A child's chalkboard easel has one prop leg behind its A-shaped front frame. Design that leg; we need 20,000 a year.

Datum: the pivot axis, an M5 bolt running sideways.

- Spacers bear on the leg's sides, 15 mm either side of the middle.
- The front legs' inner faces are 21.8 mm from the middle at the pivot and close in by 0.26 mm per mm upward.
- The board's back plane is 10 mm in front of the pivot. The top edge of the strip above the board is 2 mm below it; the gap there must stay under 5 mm at every angle.
- Open, the leg stands 36° from the frame and 18° from upright, with the pivot 959 mm above the floor.
- A 5 mm wire brace then meets it at 40°, rising toward the pivot from the leg's back. The wire's middle lies 319 mm down the leg and 12 mm behind the pivot line. It must lock both ways and lift out by hand.
- Folded, nothing may reach more than 25 mm behind the pivot.

A hand may shove the locked foot with 60 N.

The 60 N shove settles the section. It bends the leg most at the brace, and stretches the back, just where the wire needs its slot. I use a pine batten 30 mm wide and 25 mm deep, free of knots there. The slot is 8 mm deep and leaves 17 mm: 60 x 691 / (30 x 17² / 6) = 29 MPa, to be confirmed on samples.

The slot is 6 mm wide for the 5 mm wire and runs square to the brace, so the force along the wire has no part that lifts it out. Its sharp lip is rounded at 1 mm.

At the top, the heel is an 8 mm radius about the bolt. The gap to the strip's edge stays between 2.0 and 2.2 mm as the leg swings. Above the pivot the front is bevelled by 36°, and the end, 21 mm up, is cut square to the bevel. It clears the front legs by about 1 mm.

Hole, slot and tip are routed with the leg on its side; the foot is cut at 18° to stand flat.

The part in CadQuery (millimetres):

```python
"""Rear leg. Origin on the pivot; x runs to the foot, y to the back."""

from math import cos, radians, sin, tan
import cadquery as cq
from cadquery.selectors import NearestToPointSelector

HEIGHT = 1100  # apex to feet, along the front of the frame
LEAN = 18  # frame, from upright
OPENING = 36  # rear leg, from the frame
LEG_W = 30
LEG_T = 20  # front legs, front to back
REAR_T = 25  # rear leg, deeper because the brace's slot is cut into it
LEG_EDGE_R = 2  # eased long edges
LEG_CORNER_R = 3
PIVOT_DROP = 88  # below the apex
BOLT_HOLE_D = 5.2
HEEL_R = 8  # pivot to the rear leg's front face and to its bevel, which stands parallel to the board when open
TIP_RISE = 21  # rear leg's tip, above the pivot
BRACE_DROP = 290  # its hinge, below the apex
BRACE_ANGLE = 40  # to the rear leg
SLOT_W, SLOT_LIP_R = 6, 1  # the slot runs square to the brace, so that it holds both ways
SLOT_SINK = 5  # middle of the wire, under the leg's back
lean = radians(LEAN)
opening = radians(OPENING)
brace_angle = radians(BRACE_ANGLE)
rake = opening - lean  # rear leg, from upright
REAR_BACK = REAR_T - HEEL_R  # pivot to the rear leg's back
PIVOT_Z = (HEIGHT - PIVOT_DROP) * cos(lean) - LEG_T / 2 * sin(lean)
REAR_L = (PIVOT_Z - HEEL_R * sin(rake)) / cos(rake)  # pivot to foot, along the front face

BRACE_HINGE = cq.Vector(cos(opening), -sin(opening)) * (BRACE_DROP - PIVOT_DROP)
BRACE_L = (REAR_BACK - SLOT_SINK - BRACE_HINGE.y) / sin(brace_angle)
BRACE_WAY = cq.Vector(cos(brace_angle), sin(brace_angle))
SLOT_WAY = cq.Vector(-sin(brace_angle), cos(brace_angle))
SLOT_END = BRACE_HINGE + BRACE_WAY * BRACE_L
SLOT_WALL = SLOT_END + BRACE_WAY * (SLOT_W / 2)
SLOT_LIP = SLOT_WALL + SLOT_WAY * ((REAR_BACK - SLOT_WALL.y) / SLOT_WAY.y)
HEEL = (-HEEL_R * tan(opening / 2), -HEEL_R)
TIP = (-HEEL_R * sin(opening) - TIP_RISE * cos(opening), TIP_RISE * sin(opening) - HEEL_R * cos(opening))
REAR_TIP = [HEEL, TIP, (TIP[0] + (REAR_BACK - TIP[1]) * tan(opening), REAR_BACK)]  # its end is square to the bevel, to clear the front legs

foot = REAR_L + REAR_T * tan(rake)

# for the brace
slot = (
    cq.Workplane("XY", origin=(0, 0, -LEG_W / 2))
    .pushPoints([(SLOT_END + SLOT_WAY * REAR_T).toTuple()[:2]])
    .slot2D(2 * REAR_T + SLOT_W, SLOT_W, 90 + BRACE_ANGLE)
    .extrude(LEG_W)
)
side = (
    cq.Workplane("XY", origin=(0, 0, -LEG_W / 2))
    .polyline([*reversed(REAR_TIP), (REAR_L, -HEEL_R), (foot, REAR_BACK)])
    .close()
    .extrude(LEG_W)
    .edges(NearestToPointSelector(HEEL))
    .fillet(HEEL_R)
    .edges(NearestToPointSelector(REAR_TIP[1]) + NearestToPointSelector(REAR_TIP[2]))
    .fillet(LEG_EDGE_R)
    .cut(slot)
    .edges(NearestToPointSelector(SLOT_LIP.toTuple()))
    .fillet(SLOT_LIP_R)
)
face = (
    cq.Workplane("XY", origin=(TIP[0], 0, 0))
    .box(foot - TIP[0], 2 * REAR_T, LEG_W, centered=(False, True, True))
    .edges("|Y and >X")
    .fillet(LEG_CORNER_R)
)
bolt_hole = cq.Workplane("XY").circle(BOLT_HOLE_D / 2).extrude(LEG_W, both=True)

leg = (
    cq.Workplane("XY", origin=(TIP[0], -HEEL_R, 0))
    .box(foot - TIP[0], REAR_T, LEG_W, centered=(False, False, True))
    .edges("|X")
    .fillet(LEG_EDGE_R)
    .intersect(side)
    .intersect(face)
    .cut(bolt_hole)
)

result = leg
```
